- Carries the printed identity of a cable plug that slides into a close-fitting metal cage.
- Sits in a recess in the plug's plated zinc face: 26.6 by 17.6 mm, corners of 1.3 mm radius, 0.15 mm deep.
- Nothing may stand above the face, or the cage will scrape it.
- Put on by hand at the end of the line; must stay flat and legible from 0 to 70 °C and through repeated plugging.
- 150,000 a year.

The cage sets the thickness: 0.1 mm of film and adhesive together, in a 0.15 mm recess, stays 0.05 mm below the face. Self-adhesive PET is used because it takes print and stays flat at 70 °C.

The label measures 26 by 17 mm. That leaves 0.3 mm all round, enough to place it by hand without an edge riding up on the rim. Its corners have a 1 mm radius, which follows the recess with the same gap and gives no sharp point to lift. A steel-rule die cuts it from the roll.

The model, in OpenSCAD:

```openscad
// Label.

$fn = 96;

LABEL_L = 26;
LABEL_W = 17;
LABEL_T = 0.1;
CORNER_R = 1;

module label() {
    linear_extrude(height = LABEL_T)
        offset(r = CORNER_R)
            square([LABEL_L - 2 * CORNER_R, LABEL_W - 2 * CORNER_R], center = true);
}

label();
```
